To exchange the two plugs of a fibre connector, a technician slides this part back 3.5 mm by hand; pushed home, it clamps the connector's body and lid together. Behind the plug noses the closed shell measures 11.2 × 5.0 mm at 13.8, 11.0 × 4.8 at 25 and 6.0 × 4.7 at 30, then a 4.5 round hub to 32.5, where a soft boot of 6.1 begins; the boot clicks back with this part, over a crimp sleeve of 4.4. Flat pads, 9 wide with 2 mm rear corners, rise 3.35 above and below the axis from 15 to 24.6 and must stay uncovered; the upper has side notches 0.3 deep with 25° flanks, in two sets 3.5 apart, and beside the lower run grooves 0.7 wide, their roofs 2.15 below the axis. The lid's front wings reach back to 17.5, a release tab slides 3.5 above the axis, and the connector may be 14.5 wide. Indoor use, 400,000 a year.

Clamping comes from the taper: the inside follows the shell with 0.05 mm of play in all, so the last of the push draws the lid shut. The front edge stands at 14.4 mm, over the lid's wings, and uncovers them after 3.1 mm of the 3.5 mm slide.

U-shaped openings, 9.15 mm wide, pass the pads above and below. Two teeth at the mouth of the upper one drop in front of the pad by 0.3 mm a side; their rear flanks slope at 25°, and on the way home their square front edges ride up the notches' own 25° flanks, so a hand can click the sleeve either way. The openings leave the lower walls free to spread, so lips along their edges hook into the shell's grooves.

Glass-filled PBT keeps side walls of about 0.9 mm stiff within a 13 mm width. The height is 6.7 mm, level with the pads and 0.15 under the tab. The mould halves form the openings and shut on one long core, which draws out to the front because the inside widens that way.

The model, in FreeCAD:

```python
"""Sleeve."""

import FreeCAD as App
import Part
from FreeCAD import Vector
from math import radians, sin, tan

PLAY = 0.15
FIT = 0.05
BODY_X = -13.8
REAR_X = -30
WEDGE = [(BODY_X, 11.2, 5, 0.5), (-25, 11, 4.8, 0.5), (REAR_X, 6, 4.7, 0.5)]
PAD_FRONT = -15
PAD_REAR = -24.6
PAD_W = 9
PAD_R = 2
HUB_D = 4.5
SLEEVE_X, SLEEVE_W, SLEEVE_H, BOOT_X = -14.4, 13, 6.7, -32.5
SLEEVE_OUTSIDE = [(-25, SLEEVE_W, SLEEVE_H, 1.4), (-26.5, 12.9, SLEEVE_H, 1.4), (-28, 12.2, SLEEVE_H, 1.5), (-29.5, 10.8, 6.6, 1.8),
                  (-31, 8.8, 6.5, 2.3), (BOOT_X, 6.3, 6.2, 2.9)]
LIP_W, LIP_Z = 0.4, -2.2
DETENT = 0.3
DETENT_ANGLE = 25


def rounded(points, radii):
    """A closed wire through the points, each corner rounded by its radius; 0 leaves it sharp."""
    corners = []
    for i, (point, r) in enumerate(zip(points, radii)):
        back = (points[i - 1] - point).normalize()
        ahead = (points[(i + 1) % len(points)] - point).normalize()
        half = back.getAngle(ahead) / 2
        reach = r / tan(half)
        middle = point + (back + ahead).normalize() * (r / sin(half) - r)
        corners.append((point + back * reach, middle, point + ahead * reach))
    edges = []
    for i, (start, middle, end) in enumerate(corners):
        if radii[i]:
            edges.append(Part.Arc(start, middle, end).toShape())
        edges.append(Part.LineSegment(end, corners[(i + 1) % len(corners)][0]).toShape())
    return Part.Wire(edges)


def section(x, w, h, r):
    """A rounded section across the axis. Its sides lean in from z = 0, for draft."""
    edge = (w - taper(h / 2, 1)) / 2
    points = [(w / 2, 0), (edge, h / 2), (-edge, h / 2), (-w / 2, 0), (-edge, -h / 2), (edge, -h / 2)]
    return rounded([Vector(x, y, z) for y, z in points], [0, r, r, 0, r, r])


def stations(rows):
    """Rounded sections across the axis, to loft through."""
    return [section(*row) for row in rows]


def taper(length, angle):
    """What a width or diameter gains by draft over a length."""
    return 2 * abs(length) * tan(radians(angle))


def pad(gap, front):
    """The outline of the pads and, with a gap, of the sleeve's cut-outs."""
    rear, side = PAD_REAR - gap, PAD_W / 2 + gap
    outline = [(rear, side), (front, side), (front, -side), (rear, -side)]
    return rounded([Vector(x, y, 0) for x, y in outline], [PAD_R, 0, 0, PAD_R])


def detents():
    """Outlines of the sleeve's two teeth. The rear flanks slope; the front ones lie ahead of the sleeve's edge, so the teeth end square there."""
    tip, run = PAD_W / 2 - DETENT, 2 * DETENT / tan(radians(DETENT_ANGLE))
    tooth = [(SLEEVE_X + run, tip + 2 * DETENT), (PAD_FRONT - run, tip + 2 * DETENT), (PAD_FRONT, tip), (SLEEVE_X, tip)]
    return [Part.makePolygon([Vector(x, side * y, 0) for x, y in [*tooth, tooth[0]]]) for side in (1, -1)]


def sleeve_room():
    """The wedge's own taper, so that the sleeve draws the lid shut, less the two lips that hook into its grooves."""
    rows = [(x, w + FIT, h + FIT, r) for x, w, h, r in WEDGE]
    room = Part.makeLoft(stations(rows), True, True)
    rear = Part.Face(section(*rows[-1])).extrude(Vector(-PLAY, 0, 0))
    hub = Part.makeCone(
        (HUB_D + PLAY + 0.05) / 2, (HUB_D + PLAY) / 2, REAR_X - BOOT_X, Vector(REAR_X, 0, 0), Vector(-1, 0, 0)
    )
    room = room.fuse(rear).fuse(hub)
    for side in (1, -1):
        y = side * (PAD_W + LIP_W + PLAY) / 2
        room = room.cut(Part.makeBox(BODY_X - REAR_X, LIP_W, 1, Vector(REAR_X, y - LIP_W / 2, LIP_Z - 1)))
    return room


front_x = SLEEVE_OUTSIDE[0][0]
front = Part.Face(section(*SLEEVE_OUTSIDE[0])).extrude(Vector(SLEEVE_X - front_x, 0, 0))
sleeve = Part.makeLoft(stations(SLEEVE_OUTSIDE), True, False, False, 8).fuse(front).cut(sleeve_room())

# U-shaped cut-outs for the pads; the upper one has the teeth at its mouth
lower = Part.Face(pad(PLAY / 2, SLEEVE_X)).extrude(Vector(0, 0, -SLEEVE_H))
upper = Part.Face(pad(PLAY / 2, SLEEVE_X)).extrude(Vector(0, 0, SLEEVE_H))
for tooth in detents():
    upper = upper.cut(Part.Face(tooth).extrude(Vector(0, 0, SLEEVE_H)))
sleeve = sleeve.cut(lower)
sleeve = sleeve.cut(upper)

result = sleeve.removeSplitter()
Part.show(result)
```
